This is the driven wheel of a 2.75:1 belt stage in a linear axis: an AT3 belt, 32 mm wide, comes from a 28-tooth motor pulley. It carries 13.1 Nm at 1091 rpm. Measure along the shaft from the end of a 22 mm sleeve that the wheel stops against. The shaft's seat is 16 mm in diameter and ends at 26 mm; its key is 5 mm wide and 20 long, with round ends, and stands 2 mm out. A 20 mm washer, 5 mm thick, under an M6 cap screw clamps the wheel from the shaft's end. The belt's middle lies at 24.5 mm. A fixed plate reaches 6 mm along, from 28 mm off the axis outward. The cover's inside lies 40 mm from the axis and at 49 mm along it. 500 a year, dry and under cover.

The ratio sets 28 x 2.75 = 77 teeth. That is 73.1 mm over the tips, and the belt's back still clears the cover by 2.6 mm.

Toothed bar in 6061-T6 gives the teeth ready made; turning and one broached keyway finish the wheel, so no hobbing is needed.

The teeth run 33 mm, 1 mm more than the belt. A 30 mm hub, 8 mm long, carries the wheel past the fixed plate to its stop. From outside, a recess 56 mm wide and 14.5 mm deep lets washer and screw head sit inside the wheel. It also takes out weight and leaves 7.4 mm of rim under the tooth gaps.

The bore ends 0.5 mm beyond the shaft, so the washer clamps the wheel and not the shaft. If the key took all the torque, it would press with 13.1 Nm / 8 mm / (2 x 15 mm) = 55 MPa, which the aluminium bears.

The part in FreeCAD (millimetres):

```python
"""Large pulley. Its outer face lies at z = 0, recessed for the end washer; the hub meets the sleeve at z = 41, from where the brief measures the other way."""

import math
import FreeCAD as App
import Part
from FreeCAD import Vector

LEAD_IN = 0.5


class AT3:
    pitch = 3
    cord = 0.2
    floor = 1.6
    depth = 1.15


FLANK_ANGLE = 25
LARGE_TEETH = 77
SHORT_FACE = 33
SHORT_BELT_Y = -66.5


def pitch_r(teeth, kind):
    return teeth * kind.pitch / math.tau


def tip_r(teeth, kind):
    return pitch_r(teeth, kind) - kind.cord


KEY_W = 5
KEY_HUB_DEPTH = 2.3
SEAT_D = 16
HUB_Y, HUB_D, RECESS_D, RECESS_DEPTH = -42, 30, 56, 14.5
LARGE_FACE_Y = SHORT_BELT_Y - SHORT_FACE / 2
ORIGIN, Z_AXIS = Vector(0, 0, 0), Vector(0, 0, 1)


def outline(corners):
    """A face through corners (u, v)."""
    points = [Vector(u, v, 0) for u, v in corners]
    return Part.Face(Part.makePolygon(points + points[:1]))


def gap(kind, back):
    """A tooth gap that reaches from back, outside the line u = 0, to its floor inside it."""
    mouth = kind.floor / 2 + (kind.depth + back) * math.tan(math.radians(FLANK_ANGLE))
    return outline([(-kind.depth, -kind.floor / 2), (back, -mouth), (back, mouth), (-kind.depth, kind.floor / 2)])


def pulley_bar(teeth, kind):
    """The section of toothed pulley bar; a tooth lies on +X."""
    radius = tip_r(teeth, kind)
    disc = Part.Face(Part.Wire(Part.makeCircle(radius)))
    # the circle starts in a gap, so that every tooth tip is a single arc
    disc = disc.rotated(ORIGIN, Z_AXIS, 180 / teeth)
    first = gap(kind, 0.1).translated(Vector(radius, 0, 0))
    gaps = [first.rotated(ORIGIN, Z_AXIS, (i + 0.5) * 360 / teeth) for i in range(teeth)]
    return disc.cut(gaps).Faces[0]


def bore(d, z0, z1):
    """A bore along Z with a lead-in at each end."""
    r = d / 2
    low = Part.makeCone(r + LEAD_IN, r, LEAD_IN, Vector(0, 0, z0))
    middle = Part.makeCylinder(r, z1 - z0 - 2 * LEAD_IN, Vector(0, 0, z0 + LEAD_IN))
    high = Part.makeCone(r, r + LEAD_IN, LEAD_IN, Vector(0, 0, z1 - LEAD_IN))
    return middle.multiFuse([low, high])


def keyway(w, reach, length):
    return Part.makeBox(reach, w, length, Vector(0, -w / 2, -length / 2))


end = HUB_Y - LARGE_FACE_Y
part = pulley_bar(LARGE_TEETH, AT3).extrude(Vector(0, 0, SHORT_FACE))
part = part.fuse(Part.makeCylinder(HUB_D / 2, end))
part = part.cut(Part.makeCylinder(RECESS_D / 2, RECESS_DEPTH))
part = part.cut(bore(SEAT_D, RECESS_DEPTH, end))
part = part.cut(keyway(KEY_W, SEAT_D / 2 + KEY_HUB_DEPTH, 2 * end))

result = part.removeSplitter()
Part.show(result)
```
